- Top of an artificial knee: it carries the socket's adapter and rocks slightly to work a brake.
- Datum: knee axis; x backwards, z up.
- Above: a standard four-sided pyramid on a 28 mm radius dome, centred at x = -18, z = 17.5, gripped by four M8 set screws.
- It rocks on an 8 mm pin at (-20.5, 19.5), round a lug 12 mm wide and 7 mm in radius.
- Ahead of the pin it rests on a steel nose at z = 11, x -37.5 to -31. An M3 screw at x = -33 holds it down through disc springs, set to 170 N, which let it rock.
- Behind the pin, a lever plate with its top at z = 26.5 pushes up with 6.9 kN at x = -10.6. Two M3 screws at x = -9, y ±7, hold it. Its two arms, 22.2 mm apart and 7 mm in radius, reach forward round the pin.
- A front cover needs one M3 thread at z = 23.
- 1000 N, as far as 105 mm ahead of the pin or 72 mm behind it.
- Sweat, dust; 100 a year.

The toe load decides: 1000 × 105 / 14 = 7.5 kN on the nose, and 6.5 kN at the pin. Heat-treated 42CrMo4 takes this in the little height there is, and lets pyramid, dome and ears be one piece with no joint to loosen. It rusts in sweat, so the head is painted after machining, with bush holes, threads, ears, dome, the pyramid's flanks and the faces on the nose and under the lever masked. Paint would creep there under load and let the set screws loosen, and beside the ears the lever's arms have only (22.2 - 22) / 2 = 0.1 mm a side. The bare faces take a thin film of wax against rust, renewed at each service.

Dome and pyramid are turned first. The neck is 11.5 mm thick with a 2 mm radius, because the set screws load it at every step. The four flanks are then milled.

Below, two ears 4.8 mm thick stand 12.4 mm apart and leave 0.2 mm a side on the lug. Bronze bushes in their 10 mm holes see 6500 / (2 × 4.8 × 8) = 85 MPa. The underside at z = 11 runs forward over the nose.

The sides are flat, 28 mm apart. Behind the pin a flat roof at z = 26.5 reaches back to x = -5.5 on both sides of the lug's channel, and takes the lever's push.

The part in build123d (millimetres):

```python
"""Knee head."""

import math
from build123d import *

def sin(degrees):
    return math.sin(math.radians(degrees))


def cos(degrees):
    return math.cos(math.radians(degrees))


def tan(degrees):
    return math.tan(math.radians(degrees))


DOME_R, PYRAMID_ROOT, PYRAMID_TOP = 28, 26, 37.5
PYRAMID_W, PYRAMID_ROUND, PYRAMID_ANGLE = 16.5, 20.5, 14
NECK_D, NECK_R, FLANK_LOW = 11.5, 2, 28.3  # the pyramid's neck is turned with a full radius, and the flanks run out above its root
PYRAMID_HALF = PYRAMID_W / 2 - (PYRAMID_TOP - FLANK_LOW) * tan(PYRAMID_ANGLE)
SET_ANGLES = (0, 90, 180, 270)
STOP_Z = 11
PIVOT = (-20.5, 19.5)
BUSH_D = 10
HEAD_X, HEAD_DOME_Z, RIM_D, RIM_Z, HEAD_W, HEAD_BACK = -18, 17.5, 41, 33, 28, -5.5
EAR_GAP, EAR_W, APRON_X, EAR_ROOF, HEAD_HOLES = 12.4, 22, -29.3, 27.1, (6.5, 8)
HEAD_POCKET = (-12.5, 34.5)  # over the lug: its back and its roof
LEVER_R = 7
LEVER_TOP = PIVOT[1] + LEVER_R
LEVER_SCREWS = [(-9, -7), (-9, 7)]
BRAKE_X = -33
CAP_SCREW_Z = 23


def outline(steps, plane=Plane.XY):
    """A closed outline. A step is a corner (u, v), with a third number for its radius (negative: a chamfer), or the radius of an arc between its neighbours (positive: bulging to the left)."""
    with BuildSketch(plane) as sketch:
        with BuildLine():
            here, radius = steps[0][:2], None
            for step in [*steps[1:], steps[0]]:
                if isinstance(step, tuple):
                    RadiusArc(here, step[:2], radius) if radius else Line(here, step[:2])
                    here, radius = step[:2], None
                else:
                    radius = step
        make_face()
        for u, v, size in (s for s in steps if isinstance(s, tuple) and len(s) == 3):
            corner = sketch.vertices().sort_by_distance((u, v, 0))[0]
            fillet(corner, size) if size > 0 else chamfer(corner, -size)
    return sketch.sketch


def half_section(steps):
    """Half of a turned piece's section: radius and height."""
    return outline(steps, Plane.XZ)


def on_dome(r=None, z=None):
    """The point of the standard dome at this radius or height."""
    return (math.sqrt(DOME_R**2 - z**2), z) if r is None else (r, math.sqrt(DOME_R**2 - r**2))


def facing(point, way):
    """A place at this point whose z axis points that way."""
    return Location(Plane(origin=point, z_dir=way))


DOWN = (Align.CENTER, Align.CENTER, Align.MAX)


def drilled(d, depth):
    """A blind hole with a drill's point, down from the origin."""
    with BuildPart() as hole:
        revolve(half_section([(0, 0), (d / 2, 0), (d / 2, -depth), (0, -depth - d / 2 / tan(70))]), Axis.Z)
    return hole.part


def pyramid_flanks():
    """What is cut from a round stud to leave the standard pyramid."""
    with BuildPart() as waste:
        for angle in SET_ANGLES:
            flank = [(PYRAMID_HALF, FLANK_LOW), (PYRAMID_ROUND, FLANK_LOW), (PYRAMID_ROUND, PYRAMID_TOP), (PYRAMID_W / 2, PYRAMID_TOP)]
            extrude(outline(flank, Plane.XZ.rotated((0, 0, angle))), PYRAMID_ROUND, both=True)
    return waste.part


def dome_steps(edge, z):
    """The half section from the dome's edge up to the top of the pyramid's stud; z is the dome's centre."""
    flat, stud, centre = on_dome(z=PYRAMID_ROOT)[0], PYRAMID_ROUND / 2 - 0.5, NECK_D / 2 + NECK_R
    r, above = centre - NECK_R * cos(45), PYRAMID_ROOT + z + NECK_R * (1 + sin(45))
    return [(edge[0], edge[1] + z), -DOME_R, (flat, PYRAMID_ROOT + z), (centre, PYRAMID_ROOT + z), NECK_R, (r, above), (stud, above + stud - r),
            (stud, PYRAMID_TOP + z, -0.5), (0, PYRAMID_TOP + z)]


def head_section():
    return half_section([(0, STOP_Z), (RIM_D / 2, STOP_Z), *dome_steps(on_dome(RIM_D / 2), HEAD_DOME_Z)])


def head_side():
    x, z = PIVOT
    return outline([(-45, STOP_Z), (x + 7.5, STOP_Z, 8), (x + 7.5, LEVER_TOP), (HEAD_BACK, LEVER_TOP), (HEAD_BACK, RIM_Z + 2.3, 4), (10, RIM_Z + 2.3), (10, 70), (-45, 70)], Plane.XZ)


def lever_room():
    x, z = PIVOT
    return outline([(x - LEVER_R - 0.5, 0), (10, 0), (10, LEVER_TOP), (x - LEVER_R - 0.5, LEVER_TOP, 6)], Plane.XZ)


axis = Pos(HEAD_X, 0, 0)
with BuildPart() as head:
    revolve(axis * head_section(), Axis((HEAD_X, 0, 0), (0, 0, 1)))
    add(Pos(HEAD_X, 0, HEAD_DOME_Z) * pyramid_flanks(), mode=Mode.SUBTRACT)
    extrude(head_side(), RIM_D, both=True, mode=Mode.INTERSECT)
    for way in (-1, 1):
        with Locations((HEAD_X, way * (HEAD_W / 2 + 10), RIM_Z)):
            Box(60, 20, 40, align=DOWN, mode=Mode.SUBTRACT)
        extrude(Pos(0, way * EAR_W / 2, 0) * lever_room(), 10, dir=(0, way, 0), mode=Mode.SUBTRACT)
    extrude(outline([(APRON_X, -EAR_GAP / 2, 2.2), (10, -EAR_GAP / 2), (10, EAR_GAP / 2), (APRON_X, EAR_GAP / 2, 2.2)], Plane.XY.offset(EAR_ROOF)), -30, mode=Mode.SUBTRACT)
    with BuildSketch(Plane.XY.offset(EAR_ROOF)):
        with Locations((APRON_X, 0)):
            RectangleRounded(HEAD_POCKET[0] - APRON_X, EAR_GAP - 2, 4.2, align=(Align.MIN, Align.CENTER))
    extrude(amount=HEAD_POCKET[1] - EAR_ROOF, mode=Mode.SUBTRACT)
    with Locations(facing((PIVOT[0], 0, PIVOT[1]), (0, 1, 0))):
        Cylinder(BUSH_D / 2, RIM_D, mode=Mode.SUBTRACT)
    with Locations(*(facing((x, y, LEVER_TOP), (0, 0, -1)) for x, y in LEVER_SCREWS), facing((BRAKE_X, 0, STOP_Z), (0, 0, -1))):
        Cylinder(1.5, HEAD_HOLES[0], align=DOWN, mode=Mode.SUBTRACT)
        add(drilled(2.5, HEAD_HOLES[1]), mode=Mode.SUBTRACT)
    with Locations(facing((APRON_X, 0, CAP_SCREW_Z), (1, 0, 0))):  # the knee cap's screw
        Cylinder(1.5, 20, align=DOWN, mode=Mode.SUBTRACT)

result = head.part
```
